- Job: the flat border on the underside of a lamp canopy. It closes the gap between the outer skins and a translucent ceiling sheet, and supports that sheet's edge.
- Datum: the middle of the canopy's front line, with y to the rear.
- The skins' inner faces are at y = 1.5 and x = ±798.5 mm, with front corners of 148.5 mm radius.
- At the rear it lies on top of a wall whose back face is at y = 941.5 mm.
- The ceiling sheet lies on it. Its edge runs 46 mm inside the canopy's 1,600 mm wide outline. The sheet weighs about 7 kg and also hangs from screws along its middle.
- Below, at the rear of each side, a rounded bracket covers x = 742 to 800 mm and should end flush with this part.
- 150 a year; seen from below.

The border runs round three sides and is seen from underneath, so it is one U-shaped piece with no joints in its corners. It is laser cut from 1.5 mm DC01 and stays flat; the front skin and the wall, to which it is welded, give it stiffness.

The outer edge follows the skins' inner faces, with the same 148.5 mm corners, so the weld has no gap to fill. The inner edge lies 58 mm inside the canopy's outline, in line with the brackets' inner faces. That makes the border 56.5 mm wide and puts 12 mm of it under the ceiling sheet.

This ledge holds the sheet's edge up and hides it, and leaves the sheet free to grow as the lamps warm it. The load is only a share of 7 kg, spread over some 3 m of edge. Both legs run back over the wall's top edge, where they are welded.

CAD program (CadQuery, mm):

```python
"""Canopy rim. The origin lies 940 mm behind the brief's datum, on the wall's front face; the underside is z = 0."""

import cadquery as cq

SKIN = 1.5
HALF = 800
CANOPY_FRONT = -940
CANOPY_R = 150
RIM = 58


def canopy_plate(inset, rear):
    x, y, r = HALF - inset, CANOPY_FRONT + inset, CANOPY_R - inset
    return (
        cq.Workplane("XY", origin=(0, y, 0))
        .box(2 * x, rear - y, SKIN, centered=(True, False, False))
        .edges("|Z and <Y")
        .fillet(r)
    )


result = canopy_plate(SKIN, SKIN).cut(canopy_plate(RIM, SKIN))
```
